The front beam of a racking truck, a steel tube 40 high, 25 deep and 2 thick, is held in the switchgear cabinet near its ends, about 660 apart, and a stalled crank loads its middle with 7.2 kN to front or rear. Design the piece that braces this tube and forms the truck's front, 3,000 a year, reaching no more than 60 in front of the tube's rear face, because the cabinet's door shuts there. From that same face forward, a crank socket 28 in diameter enters on the beam's axis to reach a square that ends at 60, a 5 mm pin is driven in vertically at 35, two sliding gates 30 high reach to 56.5, and a hand must get round two handle bars, which lie at 52 to 60 and from 185 to 265 either side of the middle, and slide 15 toward it when they are worked.

Alone, the tube would see 7,200 N x 660 mm / 4 = 1,190 N m on a section modulus of about 1.9 cm³, which is over 600 MPa. The apron therefore adds depth where the moment is greatest: a channel of 3 mm S355, laser-cut, folded and welded over the tube, with its web 60 in front of the tube's rear face. I estimate 290 MPa in the braced beam, still to be tested.

Inside it is 40 high, so it fits over the tube and clears the gates by 5 above and below. The web is 210 wide. The flanges spread to 460 at the tube; beyond them the tube carries only 3,600 N x 100 mm = 360 N m, about 190 MPa. Their slanted edges stay at least 15 behind the handle bars, even with these slid in, which leaves room for fingers.

The web's hole of 29 passes the socket, and holes of 8 in both flanges let the pin be driven. The 29 hole is drilled after folding.

The part in CadQuery (millimetres):

```python
"""Apron. A channel welded over the beam, which it braces against the 7.2 kN of a stalled crank. The cabinet's door closes against its web, and the crank goes through its hole."""

import cadquery as cq

BEAM_H = 40
BEAM_Y = 323
APRON_T, APRON_REAR, APRON_Y, APRON_HOLE, APRON_EDGE = 3, -4, 105, 29, [(-34, 185), (-22, 230)]
SPIGOT_PIN_X = -35
TRUCK_FRONT = -60

t = APRON_T
depth = APRON_REAR - TRUCK_FRONT
half = [(TRUCK_FRONT, APRON_Y), (TRUCK_FRONT + 4 * t, APRON_Y), *APRON_EDGE, (0, APRON_EDGE[-1][1])]

# the channel, bent with an inside radius of t
inside = (
    cq.Workplane("XY", origin=(TRUCK_FRONT + t, 0, 0))
    .box(depth, 2 * BEAM_Y, BEAM_H, centered=(False, True, True))
    .edges("|Y").edges("<X").fillet(t)
)
apron = (
    cq.Workplane("XY", origin=(TRUCK_FRONT, 0, 0))
    .box(depth, 2 * BEAM_Y, BEAM_H + 2 * t, centered=(False, True, True))
    .edges("|Y").edges("<X").fillet(2 * t)
    .cut(inside)
)

# its outline from above
plan = (
    cq.Workplane("XY")
    .polyline([*half, *[(x, -y) for x, y in half[::-1]]])
    .close()
    .extrude(BEAM_H, both=True)
)
apron = apron.intersect(plan)

# crank socket 28
crank_hole = cq.Workplane("YZ", origin=(TRUCK_FRONT, 0, 0)).circle(APRON_HOLE / 2).extrude(2 * t, both=True)
# the spigot's pin is driven through here
pin_hole = cq.Workplane("XY", origin=(SPIGOT_PIN_X, 0, 0)).circle(4).extrude(BEAM_H, both=True)

result = apron.cut(crank_hole).cut(pin_hole)
```
